A damper hangs on a 10 mm pin between two frame plates, but not in the middle between them. This part fills the wider gap, so that the damper can't wander along its pin.

- From the plate's inner face, the damper eye's near face is at 41.2 mm.
- The eye is 20 mm in diameter. Its end has a recess 12 mm across and 6.5 mm deep round the pin's hole.
- The damper swings less than 1° on the pin, so wear is slight.
- The pin carries the damper's load. This part sees only small side forces.
- The damper must go into the frame in one movement, with nothing loose to hold in place while the pin is pushed through.
- Wet, salty surroundings.
- 8,000 a year.

To go in with the damper, the spacer has to hold itself in the eye. A spigot 12.04 mm across and 6 mm long presses into the 12 mm recess with 0.04 mm of interference, and stops 0.5 mm short of its floor.

The body is 40.86 mm long, which leaves 0.3 mm to the plate. The damper slides in without force and still stays in place. Its outside is 16 mm, inside the eye's 20.

The bore is 10.2 mm, 0.2 mm over the pin, so that the pin rests in the eye and plates and doesn't bind here. The free end has 0.5 mm chamfers inside and out, which take off its sharp edges.

All surfaces are round about one axis, so it is turned from 6061-T6 bar. Aluminium is ample for the small side force, and anodising protects it.

CAD program (build123d, mm):

```python
"""Long spacer. Pressed into the damper's upper eye, so that it goes into the frame with the damper. z = 0 is its free end, 0.3 mm from the plate's inner face; the spigot points to +z."""

import math
from build123d import *

WHEELBASE = 480
AXLE_X = WHEELBASE / 2
LEAD_IN = 0.5  # chamfer at the mouth of a bore
FORK_IN = 23
SPACER_SPIGOT = (12, 6)
PLATE = 7.94
BOX_X = 168
BAY_X0 = BOX_X + PLATE


def outline(points, plane=Plane.XY):
    """A face through corners (x, y) or (x, y, radius)."""
    corners, edges, ends = [Vector(p[0], p[1]) for p in points], [], []
    for k, (p, c) in enumerate(zip(points, corners)):
        if len(p) < 3 or not p[2]:
            ends.append((c, c))
            continue
        a, b = (corners[k - 1] - c).normalized(), (corners[(k + 1) % len(corners)] - c).normalized()
        half = math.acos(a.dot(b)) / 2
        ends.append((c + a * (p[2] / math.tan(half)), c + b * (p[2] / math.tan(half))))
        edges.append(Edge.make_three_point_arc(ends[-1][0], c + (a + b).normalized() * (p[2] / math.sin(half) - p[2]), ends[-1][1]))
    edges += [Edge.make_line(ends[k - 1][1], ends[k][0]) for k in range(len(ends)) if (ends[k - 1][1] - ends[k][0]).length > 1e-6]
    face = Face(Wire(edges))
    return plane * (face if face.normal_at().Z > 0 else -face)


def spin(profile, mode=Mode.ADD):
    revolve(outline(profile, Plane.XZ), Axis.Z, mode=mode)


SPACER_D, SPACER_BORE = 16, 10.2
EYE_HALF, SPACER_PLAY = FORK_IN - 0.1, 0.3
LONG_SPACER = AXLE_X - EYE_HALF - BAY_X0 - SPACER_PLAY


def spacer_spigot(length):
    r, end = SPACER_SPIGOT[0] / 2 + 0.02, length + SPACER_SPIGOT[1]
    return [(r - 0.3, end), (r, end - 0.5), (r, length), (SPACER_D / 2, length)]


length = LONG_SPACER

with BuildPart() as spacer:
    spin([(SPACER_BORE / 2, length + SPACER_SPIGOT[1]), *spacer_spigot(length), (SPACER_D / 2, LEAD_IN), (SPACER_D / 2 - LEAD_IN, 0), (SPACER_BORE / 2 + LEAD_IN, 0), (SPACER_BORE / 2, LEAD_IN)])

result = spacer.part
```
